When a varistor overheats, this shutter must shoot across its live electrode, cut the arc and stay there; seven per device make 21,000 a year, in flame class V-0. It runs in a 37 x 37 mm track: from the track's centre and floor, the electrode is 12 x 8 mm at x -9, y 7, and a contact blade, soldered to it at 138 °C, blocks the shutter with its edge at x -2 until it springs up to leave 1.9 mm above the floor, though below y -11.5 it always stays 5.2 mm up. Two 3.5 mm springs at y ±15.2, with axes 1.95 mm up, push towards -x with 6 N together when set at 19 mm length against the wall at x 18.5, and 1.7 N when tripped; in one module the trip must also break an infrared beam at x -26, y -16, past walls, notched there, that end at x -21.8.

Stroke and cover fix the length. From x -2 the shutter runs 16.5 mm to the track's end, and at 18.5 mm long it then spans x -18.5 to 0, covering the electrode by 3.5 mm in front and 3 mm behind.

I mould it in PBT-GF30 V0, which melts near 225 °C and so stays hard against a blade at 138 °C. Carbon black makes it opaque to infrared.

The plate is 1 mm thick and runs 0.1 mm off the floor, leaving 0.8 mm under the lifted blade. Its leading edge is chamfered to cut through molten solder.

A spring pocket along each edge makes the push even. The pockets' rails top out at 4.9 mm, under the blade's 5.2 mm, with 1.2 mm chamfers in front to duck beneath it. They open towards the floor and the rear, so the mould needs no slides.

A flag, 10 x 4 mm, stands 6.7 mm out of the case after the trip and passes the beam by 2.5 mm. All seven carry it, so one mould serves.

CAD program (build123d, mm):

```python
"""Slider. An insulating shutter with a pocket for a spring along each edge, and a flag that stands out of the case once it has tripped.
Drawn in its set position; here y = 0 lies 26.5 mm below the track's centre."""

from build123d import *

CORE_DRAFT = 0.6
FRAME_ROOM = 37
FRAME_BASE = 8
ROOM_Y = FRAME_BASE + FRAME_ROOM / 2
BLADE_X = -9
BLADE_W = 14
SLIDER_X, SLIDER_L, SLIDER_T, SLIDER_H, SLIDER_FLOAT = BLADE_X + BLADE_W / 2, 18.5, 1, 4.8, 0.1
SLIDER_LEAD = 1.2
FLAG_L = 10
FLAG_W = 4
FLAG_Y = FRAME_BASE + 2.3
POCKET_W = 4
SPRING_X, SPRING_Y = SLIDER_X + 1.5, (ROOM_Y - 15.2, ROOM_Y + 15.2)

with BuildPart() as slider:
    with BuildSketch(Plane.XY.offset(SLIDER_FLOAT)):
        with Locations((SLIDER_X, ROOM_Y)):
            Rectangle(SLIDER_L, SPRING_Y[1] - SPRING_Y[0], align=(Align.MIN, Align.CENTER))
    extrude(amount=SLIDER_T)
    chamfer(slider.edges().filter_by(Axis.Y).group_by(Axis.X)[0].sort_by(Axis.Z)[-1], SLIDER_T / 2)  # cuts the molten solder
    with BuildSketch(Plane.XY.offset(SLIDER_FLOAT)):
        with Locations([(SLIDER_X, y) for y in SPRING_Y]):
            Rectangle(SLIDER_L, POCKET_W + 2 * SLIDER_T, align=(Align.MIN, Align.CENTER))
    extrude(amount=SLIDER_H, taper=CORE_DRAFT)
    chamfer(slider.edges().group_by(Axis.Z)[-1].group_by(Axis.X)[0], SLIDER_LEAD)  # ducks under the blade
    with BuildSketch(Plane.XY.offset(SLIDER_FLOAT)):
        with Locations((SLIDER_X - FLAG_L, FLAG_Y)):
            Rectangle(FLAG_L + SLIDER_T, FLAG_W, align=(Align.MIN, Align.CENTER))
    extrude(amount=SLIDER_T, taper=CORE_DRAFT)
    with BuildSketch(Plane.XY.offset(SLIDER_FLOAT)):
        with Locations([(SPRING_X, y) for y in SPRING_Y]):
            Rectangle(SLIDER_L, POCKET_W, align=(Align.MIN, Align.CENTER))
    extrude(amount=SLIDER_H - SLIDER_T, taper=CORE_DRAFT, mode=Mode.SUBTRACT)

result = slider.part
```
